- This board holds up the rear of a cabinet's top and braces the two sides against leaning.
- Datum: underside of the top, on the centreline.
- Posts 868 apart at the ends, each with bolts 25 and 175 down and dowels 57 and 143 down.
- The top has bolts at x = ±224.
- A 3 thick back panel comes up from below; its upper edge is 196 down and must be trapped front and rear.
- Mains plugs up to 50 across must pass through near the centre, into a tray space whose floor is 105 down.
- Load: half of 75 kg on the top, 368 N, spread.
- The buyer reaches it from the front only. Heated room; 10,000 a year.

Bracing wants depth, so the rail is 200 high and its two cams at each end are 150 apart. At that depth 15 mm MDF is enough.

The plug opening is an arch 65 wide and 85 high. Its foot is level with the tray space's floor, so cables lie flat, and its round head leaves 20 mm under the top. The lower corners have a 5 mm radius, which a router cutter leaves anyway. Below the arch about 90 mm of solid board remains over the groove. Even if that carried all the bending, the stress would be 368 x 868 / 8 / 20,250 = 2.0 MPa.

The groove underneath is 3.5 wide and 4.8 deep. The back enters it by 4, so it never props the rail.

All six cam bores open forwards. Two 6 mm dowel holes in each end set the height.

CAD program (CadQuery, mm):

```python
"""Upper back rail. The origin is the rail's middle, 100 below the underside of the top; the front faces -Y."""

import cadquery as cq

BOARD = 15
POST_H = 815
PAD_T = 2
INSIDE = 868  # between the posts
FLOOR_UP = 100
DIVIDER_H = 595
UPPER_H = 200
ARCH_W = 65
ARCH_H = 85
ARCH_R = 5  # the arch's lower corners keep the cutter's radius
GROOVE_W = 3.5
GROOVE_DEEP = 4.8
CAM_D = 15
CAM_DEEP = 12
CAM_B = 24
BOLT_BORE = 8
DOWEL_D = 6
EDGE_DEEP = 19
SIDES = (-1, 1)
WALL = INSIDE / 2
UNDER_TOP = PAD_T + POST_H
FLOOR_Z = PAD_T + FLOOR_UP
UNDER_FLAT = FLOOR_Z + DIVIDER_H
SILL_Z = UNDER_FLAT + BOARD
UPPER_Z = UNDER_TOP - UPPER_H / 2  # the rail's middle

UPPER_CAMS = [(0, -75), (0, 75)]
UPPER_DOWELS = [(0, -43), (0, 43)]
TOP_CAMS = [(-224, 0), (224, 0)]


def cable_arch():
    sill = SILL_Z - UPPER_Z
    spring = sill + ARCH_H - ARCH_W / 2
    return (
        cq.Workplane("XZ")
        .moveTo(-ARCH_W / 2, spring)
        .lineTo(-ARCH_W / 2, sill + ARCH_R)
        .tangentArcPoint((ARCH_R, -ARCH_R))
        .lineTo(ARCH_W / 2 - ARCH_R, sill)
        .tangentArcPoint((ARCH_R, ARCH_R))
        .lineTo(ARCH_W / 2, spring)
        .threePointArc((0, sill + ARCH_H), (-ARCH_W / 2, spring))
        .close()
        .extrude(BOARD, both=True)
    )


rail = cq.Workplane("XY").box(INSIDE, BOARD, UPPER_H)

# groove for the back
rail = rail.cut(
    cq.Workplane("XY", origin=(0, 0, -UPPER_H / 2)).box(INSIDE, GROOVE_W, 2 * GROOVE_DEEP)
)
rail = rail.cut(cable_arch())

# cam pockets, from the front face
cam_points = [(s * (WALL - CAM_B), z) for s in SIDES for _, z in UPPER_CAMS]
cam_points += [(x, UPPER_H / 2 - CAM_B) for x, _ in TOP_CAMS]
rail = rail.cut(
    cq.Workplane("XZ", origin=(0, -BOARD / 2, 0))
    .pushPoints(cam_points)
    .circle(CAM_D / 2)
    .extrude(-CAM_DEEP)
)

# bolt bores and dowel holes in the ends
for s in SIDES:
    end = cq.Workplane("YZ", origin=(s * WALL, 0, 0))
    rail = rail.cut(end.pushPoints(UPPER_CAMS).circle(BOLT_BORE / 2).extrude(-s * CAM_B))
    rail = rail.cut(end.pushPoints(UPPER_DOWELS).circle(DOWEL_D / 2).extrude(-s * EDGE_DEEP))

# bolt bores in the top edge
rail = rail.cut(
    cq.Workplane("XY", origin=(0, 0, UPPER_H / 2))
    .pushPoints(TOP_CAMS)
    .circle(BOLT_BORE / 2)
    .extrude(-CAM_B)
)

result = rail
```
